This lid covers the handhold in the top of a pool robot and lets trapped air out when opened. The hand lifts on the body's edge, not on the lid. Suction below holds it shut in use.

Take the hinge axis as datum. The robot's centre is 116.6 mm inboard. The opening is a ring sector about that centre, 40.6° wide, from 4.6 mm inboard to 24.4 mm outboard of the axis. The body's top is 3.7 mm above the axis at the middle of the hinge, 3 mm above it at the stubs, and falls to 0.4 mm above it at the outer edge. A 2 mm ledge along that edge lies 1.6 mm below the axis. The inner edge is undercut by 1.2 mm, from 2.8 mm above the axis downward.

Two Ø3.2 stubs point inward from the sides, from 42 to 37.5 mm off the middle, on Ø5.2 knuckles that start at 41.5 mm. The lid must open past upright, so that it stays out of the way, and go on without tools. It sees sun and chlorine. Quantity: 50,000 a year.

The lid carries no lifting load, so it is a 2 mm plate, moulded in ASA for the sun. It follows the body's curve and leaves a 0.4 mm gap all round. A land under its outer edge rests on the ledge.

Two lugs, 4 mm wide, hold the stubs. Each has a Ø3.5 eye that is open below through a 2.8 mm throat. Pressed down, the lug spreads by 0.2 mm a side and snaps over the Ø3.2 stub, so there is no hinge pin to fit or to rust. When the lid stands open the throat points sideways, and a pull upward bears on solid material.

The knuckles would block the swing, so a notch in each side lets the lid pass them. The short tail behind the hinge is bevelled, and dips into the undercut below the body's edge as the lid swings up. A tab 22 mm wide and 4.5 mm high gives a wet finger something to lift. The eyes need a slide each in the mould.

The part in CadQuery (millimetres):

```python
"""Top flap. The origin is on the robot's upright centre line, 103.8 below the hinge axis, which runs along Y at X = 116.6."""

import math
import cadquery as cq

RIB_DRAFT = 0.6
STRIP_OUT, STRIP_IN = (150.8, 99.8), (144.8, 103.6)  # radius and height of two corners on the body's outer slope
GROOVE_R, GROOVE_Z = 112, 108
TOP_CROWN, TOP_INNER = (128, 106.3), (84, 110)
FLAP_SPAN = 40.6
FLAP_OUT_R = 141
FLAP_T = 2
FLAP_GAP = 0.4
FLAP_AXIS_U = 116.6
FLAP_AXIS_Z = 103.8
FLAP_STUB_D = 3.2
FLAP_LUG_V = 41.2
FLAP_LUG_W = 4
FLAP_NOTCH_U = 121.6
FLAP_SNAP = 0.2
FLAP_TAB_W, FLAP_TAB_H = 22, 4.5


def polar(r, angle):
    return r * math.cos(math.radians(angle)), r * math.sin(math.radians(angle))


def outline(*corners):
    """A closed sketch through corners (x, y) or (x, y, radius)."""
    points = [c[:2] for c in corners]
    sketch = cq.Sketch().polygon(points + points[:1])
    for x, y, *radius in corners:
        if radius:
            sketch = sketch.reset().vertices(cq.selectors.NearestToPointSelector((x, y, 0))).fillet(radius[0])
    return sketch.reset()


def spun(*corners, arc=60):
    """A body of revolution about Z from corners (r, z), lying evenly about +X."""
    body = cq.Workplane("XZ").placeSketch(outline(*corners)).revolve(arc, (0, 0, 0), (0, 1, 0))
    return body.rotate((0, 0, 0), (0, 0, 1), -arc / 2)


def top_z(r):
    """Height of the shell's top face at a radius."""
    knots = [TOP_INNER, (GROOVE_R, GROOVE_Z), TOP_CROWN, STRIP_IN, STRIP_OUT]
    (r0, z0), (r1, z1) = next((a, b) for a, b in zip(knots, knots[1:]) if r <= b[0])
    return z0 + (z1 - z0) * (r - r0) / (r1 - r0)


def crown(drop=0):
    """The shell's gently curved top, lowered by drop, as profile corners from the outside in."""
    return [(TOP_CROWN[0], TOP_CROWN[1] - drop, 260), (GROOVE_R, GROOVE_Z - drop), (TOP_INNER[0], TOP_INNER[1] - drop), (0, TOP_INNER[1] - drop)]


FLAP_LEDGE_Z = top_z(FLAP_OUT_R - 2) - FLAP_T - 0.3


def flap_opening(inset, z0, z1):
    """The flap's opening about +X, drawn in by inset."""
    tip = inset / math.sin(math.radians(FLAP_SPAN / 2))
    x, y = polar(2 * FLAP_OUT_R, FLAP_SPAN / 2)
    r0, r1 = GROOVE_R + inset, FLAP_OUT_R - inset
    wedge = (
        cq.Workplane("XY", origin=(0, 0, z0))
        .polyline([(tip, 0), (tip + x, -y), (tip + x, y)])
        .close()
        .extrude(z1 - z0)
    )
    return spun((r0, z0), (r1, z0), (r1, z1), (r0, z1)).intersect(wedge)


FLAP_EYE_D = FLAP_STUB_D + 0.3


def make_top_flap():
    """It opens past upright, and leaves 23 between itself and the shell's edge for the fingers."""
    edge, tail, tip_z = FLAP_OUT_R - FLAP_GAP, GROOVE_R + FLAP_GAP, FLAP_AXIS_Z - 3
    flap = (
        spun((0, 90), (STRIP_IN[0], 90), STRIP_IN, *crown())
        .cut(spun((0, 80), (STRIP_IN[0] + 1, 80), (STRIP_IN[0] + 1, STRIP_IN[1] - FLAP_T - 0.16), *crown(FLAP_T)))
        .intersect(flap_opening(FLAP_GAP, 90, 112))
    )
    # the tail's bevel dips under the shell's edge
    flap = flap.cut(spun((tail - 1, GROOVE_Z - 2), (tail + 2, GROOVE_Z + 1), (tail - 1, GROOVE_Z + 1), arc=FLAP_SPAN + 4))
    # sealing land
    flap = flap.union(
        spun(
            (edge - 2, FLAP_LEDGE_Z),
            (edge - 0.2, FLAP_LEDGE_Z),
            (edge - 0.2, FLAP_LEDGE_Z + 1),
            (edge - 2, FLAP_LEDGE_Z + 1),
            arc=FLAP_SPAN - 2,
        )
    )
    # lifting tab
    tab_z = top_z(edge)
    flap = flap.union(
        spun(
            (edge - 3.6, tab_z - 0.5),
            (edge - 0.5, tab_z - 0.5),
            (edge - 0.7, tab_z + FLAP_TAB_H, 1),
            (edge - 3.2, tab_z + FLAP_TAB_H, 1),
            arc=math.degrees(FLAP_TAB_W / edge),
        )
    )
    throat = FLAP_STUB_D / 2 - FLAP_SNAP
    lug_z = top_z(FLAP_AXIS_U) - 2
    for side in (1, -1):  # forked lugs snap down onto the shell's stubs, and bear sideways when the flap is open
        near, far = side * (FLAP_LUG_V - FLAP_LUG_W), side * FLAP_LUG_V
        lug = (
            cq.Workplane("XY", origin=(FLAP_AXIS_U, (near + far + side) / 2, lug_z))
            .rect(2 * 3.7, FLAP_LUG_W + 1)
            .extrude(tip_z - lug_z, taper=RIB_DRAFT)
        )
        # a notch in the edge lets it swing past the knuckle
        notch = cq.Workplane("XY", origin=(GROOVE_R - 5, far + side * 4, tip_z)).box(
            FLAP_NOTCH_U - GROOVE_R + 5, 8, GROOVE_Z + 1 - tip_z, centered=(False, True, False)
        )
        lug_face = cq.Workplane("XZ", origin=(FLAP_AXIS_U, far, 0))
        eye = lug_face.center(0, FLAP_AXIS_Z).circle(FLAP_EYE_D / 2).extrude(side * FLAP_LUG_W)
        mouth = [(throat, FLAP_AXIS_Z), (throat, tip_z + 1.4), (throat + 0.6, tip_z)]
        slot = (
            lug_face.polyline(mouth + [(-u, z) for u, z in reversed(mouth)])
            .close()
            .extrude(side * FLAP_LUG_W)
        )
        flap = flap.union(lug).cut(notch).cut(eye).cut(slot)
    return flap


result = make_top_flap()
```
